The front end of a gripper's frame needs a cross bar that also holds the air cylinder of its fork. Two side bars, 50 mm high and 360 mm apart between their middles, each offer two M6 threads, 13 mm above and below mid-height; the frame is 380 mm wide. Seen from that mid-height and the frame's centre, the cylinder's axis lies 73 mm to the right, looking at the frame from in front, and 9 mm down; the cylinder lies behind the bar, between the side bars. Its rear face is 47 mm square, with four M6 threads at ±16.25 mm and a 30 mm collar standing 4 mm out. It pushes with 483 N and pulls with 415 N, along its axis. The maker builds 300 grippers a year, with one such bar in each.

The cylinder's force bends the bar between the side bars: 483 x 253 x 107 / 360 = 36,300 N mm. A flat bar in 6061-T6, 380 x 50 x 10 mm, takes it. The weakest place is the cylinder's recess, where the section modulus is about 570 mm³ and the stress 64 MPa.

The recess is 30 mm across and 5 mm deep, so the 4 mm collar centres the cylinder without touching the bottom. Half the thickness remains behind it.

The axis lies low, so a 50 mm square tab hangs 9 mm below the bar's edge and backs the whole cylinder face. That outline is why the piece is cut by laser and not just sawn. The recess and the eight countersunk M6 holes are machined afterwards.

The part in OpenSCAD (millimetres):

```openscad
// Cylinder bar.

$fn = 96;

LEAD = 0.5;
CLEAR = 6.6;  // M6
SUNK = 2.24;  // ISO 10642: head over thread diameter
MOUNT_T = 6;
FRAME_W = 380;
BEAM_T = 15;
BAR_H = 50;
BAR_T = 20;
CYLINDER_BAR_T = 10;
BAR_Y = (FRAME_W - BAR_T) / 2;
BAR_Z = -MOUNT_T - BAR_H / 2;
END_SCREWS = [for (x = [-BAR_Y, BAR_Y], y = [-13, 13]) [x, y]];

// ISO 15552
CYLINDER_COLLAR = 30;
CYLINDER_TAIL = 4;
CYLINDER_SCREW = 6;
CYLINDER_HOLES = [for (x = [-16.25, 16.25], y = [-16.25, 16.25]) [x, y]];

FORK_Y = 73;
FORK_Z = -BEAM_T - BAR_H / 2;
CYLINDER_AT = [FORK_Y, FORK_Z - BAR_Z];
CYLINDER_SCREWS = [for (p = CYLINDER_HOLES) p + CYLINDER_AT];

eps = 0.01;

// A fitting bore with its lead-in, from the underside.
module seat(d, depth) {
    translate([0, 0, -eps])
        cylinder(d = d, h = depth + eps);
    translate([0, 0, -eps])
        cylinder(r1 = d / 2 + LEAD + eps, r2 = d / 2, h = LEAD + eps);
}

// A through hole with a 45 degree countersink at the top.
module countersunk(m, thick) {
    size = (SUNK * m - CLEAR) / 2;
    translate([0, 0, -eps])
        cylinder(d = CLEAR, h = thick + 2 * eps);
    translate([0, 0, thick - size])
        cylinder(r1 = CLEAR / 2, r2 = CLEAR / 2 + size + eps, h = size + eps);
}

module rounded_square(w, r) {
    offset(r = r)
        square(w - 2 * r, center = true);
}

difference() {
    linear_extrude(CYLINDER_BAR_T) {
        square([FRAME_W, BAR_H], center = true);
        translate(CYLINDER_AT)
            rounded_square(BAR_H, 5);
    }

    translate(CYLINDER_AT)
        seat(CYLINDER_COLLAR, CYLINDER_TAIL + 1);

    for (p = concat(END_SCREWS, CYLINDER_SCREWS))
        translate(p)
            countersunk(CYLINDER_SCREW, CYLINDER_BAR_T);
}
```
